On the middle bar of a balance's beam slides a poise; this is the body that rides on the bar. Heights count from the knife plane, lengths from the poise's middle. The bar is 4.0 mm thick at its foot, at -4.5, narrows 1 degree a side and tops out at +13, with 90-degree notches 1.2 mm deep; its front scale reaches +9.5 and must stay visible and be pointed at. Stops on the bar's top, 172.25 mm apart, must allow 130.5 mm of travel. A leaf spring 0.3 mm thick and 3.3 mm wide, with a 1.2 mm hole 17.2 mm from its nose, is fixed 1.4 mm above the bar; its nose sits at +2 mm and presses with 1.9 N. A 200 g block is screwed on below at -4.9, by two M3 screws at ±15 mm, 5 mm behind the bar's centre plane. Annual quantity 10,000.

The body is a hook over the bar: a web behind, a roof above and a short lip in front. I cast it in zinc, tap two holes and paint it. Zinc gives the small steps under the roof directly.

The stops fix the length: 172.25 - 130.5 = 41.75 mm at the bar's top. With 2 degrees of draft that makes 43 mm at the foot. The front lip ends at +10, half a millimetre above the scale, and a V sunk into the front face points at the reading.

The body touches the bar's top only on a heel of 2.8 mm and a toe of 2.5 mm. Both are longer than a notch's 2.4 mm width, so neither drops in. Between them the roof is 2.3 mm clear for the spring, with a pad at 1.4 mm and a cast 1.2 mm stud that is peened over it. The web is 5.8 mm thick to hold the M3 threads, and the bar has 0.3 mm of play on each side.

The part in CadQuery (millimetres):

```python
"""Large poise."""

from math import radians, tan, sin, cos
import cadquery as cq

PITCH = {3: 0.5}
BAR_Z0 = -4.5
BAR_T = 4
BAR_DRAFT = 1
BARS = {"middle": (0, 13)}  # y, top
POISE_DRAFT = 2
POISE_GAP = 0.3
POISE_Z0 = -4.9
LIP_T = 2.8
LIP_DROP = 3
WEB_T = 5.8
POISES = {  # length, cap over the bar, screws in x
    "middle": dict(l=43, cap=6.5, screws=(-15, 15)),  # the whole poise, with its block, comes to 253.85 g
}
HEEL_L, TOE_L, PAD_H, ROOF_H = 3.8, 3.5, 1.4, 2.3  # the poise rides on heel and toe, which bridge a notch
PAWLS = {"middle": (0.3, 15)}  # thickness, free length; seated, it presses with 1.9 N
PAWL_IN = {"middle": 19.5}  # nose from the toe's end; it carries most of the poise's weight, near the middle, so that the toe stays down
RIVET_D, RIVET_HEAD, RIVET_IN = 1.2, (2, 0.3), 2.2


def tand(angle):
    return tan(radians(angle))


WEB_Y = BAR_T / 2 + POISE_GAP
WEB_SCREW_Y = WEB_Y + WEB_T / 2 - 0.2


def poise_body(bar):
    poise, top = POISES[bar], BARS[bar][1]
    back = WEB_Y + WEB_T
    return (
        cq.Workplane("XY", origin=(0, (front_y(bar) + back) / 2, POISE_Z0))
        .rect(poise["l"], back - front_y(bar))
        .extrude(top + poise["cap"] - POISE_Z0, taper=POISE_DRAFT)
        .edges("not <Z")
        .fillet(0.5)
    )


def front_y(bar):
    """y of the poise's front at its foot."""
    return -WEB_Y - LIP_T - (BARS[bar][1] - POISE_Z0) * (tand(POISE_DRAFT) - tand(BAR_DRAFT))


def pawl_places(bar):
    """x of the pawl's rivet, of the end of its pad, and of its nose."""
    nose = POISES[bar]["l"] / 2 - PAWL_IN[bar]
    return nose - PAWLS[bar][1] - RIVET_IN, nose - PAWLS[bar][1], nose


def poise_room(bar):
    """The slot for the bar, open to the front under the lip, less heel, toe and the pawl's pad."""
    l, top, pad = POISES[bar]["l"], BARS[bar][1], pawl_places(bar)[1]
    roof, lean, heel, toe = top + ROOF_H, tand(BAR_DRAFT), HEEL_L - l / 2, l / 2 - TOE_L
    lip = top - LIP_DROP

    def side(z):
        return WEB_Y - (z - BAR_Z0) * lean

    slot = (
        cq.Workplane("YZ", origin=(-l, 0, 0))
        .polyline([
            (-12, POISE_Z0 - 1), (side(POISE_Z0 - 1), POISE_Z0 - 1), (side(roof), roof),
            (-side(roof), roof), (-side(lip), lip), (-12, lip),
        ])
        .close()
        .extrude(2 * l)
    )
    ceiling = (
        cq.Workplane("XZ", origin=(0, WEB_Y + 1, 0))
        .polyline([
            (-l, top), (heel, top), (heel + 0.2, top + PAD_H), (pad, top + PAD_H), (pad + 0.4, roof + 1),
            (toe - 0.4, roof + 1), (toe, top), (l, top), (l, roof + 2), (-l, roof + 2),
        ])
        .close()
        .extrude(2 * (WEB_Y + 1))
    )
    for x in (heel, toe):
        ceiling = ceiling.edges(cq.selectors.NearestToPointSelector((x, 0, top))).fillet(0.4)
    return slot.cut(ceiling)


def pawl_rivet(bar):
    """The stud that holds the pawl, down from its pad."""
    t, (head, height) = PAWLS[bar][0], RIVET_HEAD
    x, z = pawl_places(bar)[0], BARS[bar][1] + PAD_H
    peened = (
        cq.Workplane("XY", origin=(x, 0, z - t))
        .circle(head / 2)
        .extrude(-height)
        .faces("<Z")
        .edges()
        .fillet(height / 2)
    )
    return cq.Workplane("XY", origin=(x, 0, z)).circle(RIVET_D / 2).extrude(-t).union(peened)


def poise_casting(bar):
    poise, top = POISES[bar], BARS[bar][1]
    crown, apex = top + poise["cap"] + 1, top - LIP_DROP + 0.5
    lean = radians(POISE_DRAFT)
    face = cq.Plane(
        origin=(0, front_y(bar) + (apex - POISE_Z0) * tan(lean), apex),
        xDir=(1, 0, 0),
        normal=(0, -cos(lean), sin(lean)),
    )
    # the V that points at the scale
    mark = cq.Workplane(face).polyline([(0, 0), (4, crown - apex), (-4, crown - apex)]).close().extrude(-0.5)
    return poise_body(bar).cut(poise_room(bar)).union(pawl_rivet(bar)).cut(mark)


def tapped(at, size, length):
    """A tapped hole, drilled three pitches deeper than its length."""
    lead = PITCH[size]
    r, depth = (size - lead) / 2, length + 3 * lead
    return (
        cq.Workplane("XZ", origin=at)
        .polyline([(0, 0), (size / 2, 0), (size / 2, length), (r, length), (r, depth), (0, depth + r / tand(59))])
        .close()
        .revolve(360, (0, 0, 0), (0, 1, 0))
    )


bar = "middle"

result = poise_casting(bar)
for x in POISES[bar]["screws"]:
    result = result.cut(tapped((x, WEB_SCREW_Y, POISE_Z0), 3, 7.5))
```
